Design the flexible tie that carries the load from a balance's receiver up to its lever. Both have a flat front face in the same plane, each with an M3 thread, one 15.5 mm above the other. A plate clamps the tie at each screw, and its edge reaches 4 mm towards the other screw. Faces and clamps are at least 7 mm wide.

The pull is about 2.5 N in normal weighing and 14 N when someone leans on the pan. The lever turns by up to 0.0026 rad either way. The tie must follow without friction or play, and with as little bending stiffness as possible, since any stiffness acts on the reading. It works indoors at 10 to 30 °C. Yearly need: 3,000.

Friction and play rule out hooks and pins, so the tie is a strip that bends. I cut it by laser from 0.1 mm stainless spring steel 301.

The ends are 8 mm wide with 3.2 mm eyes, for a firm hold under the clamps. Between them the strip narrows to a neck 2 mm wide over 7.5 mm, exactly the free length between the clamps' edges. Stiffness goes with width, so the neck bends four times as easily as a plain 8 mm strip. Strength isn't the limit: 14 N on 2 x 0.1 mm is 70 MPa, low for spring steel. Radii of 0.9 mm where the neck meets the ends spread the stress there.

The part in OpenSCAD (millimetres):

```openscad
// Coupling link.

$fn = 96;

HINGE_GAP = 2;
FLEX_T = 0.1;
FLEX_W = 8;
PIVOT_Z = 42.5;
LEVER_T = 8;
LINK_Z = 32;
LEVER_Z = PIVOT_Z + HINGE_GAP / 2;
AXIS_Z = LEVER_Z + LEVER_T / 2;
pitch = AXIS_Z - LINK_Z;
neck = 2;
waist = AXIS_Z - LINK_Z - 8;

module rounded_rect(size, r) {
    offset(r = r)
        offset(delta = -r)
            square(size, center = true);
}

module notches() {
    for (side = [-1, 1])
        translate([side * (neck / 2 + FLEX_W), 0])
            rounded_rect([2 * FLEX_W, waist], 0.9);
}

module strip() {
    linear_extrude(height = FLEX_T)
        difference() {
            rounded_rect([FLEX_W, pitch + 7], 1);
            notches();
            for (side = [-1, 1])
                translate([0, side * pitch / 2])
                    circle(r = 1.6);
        }
}

strip();
```
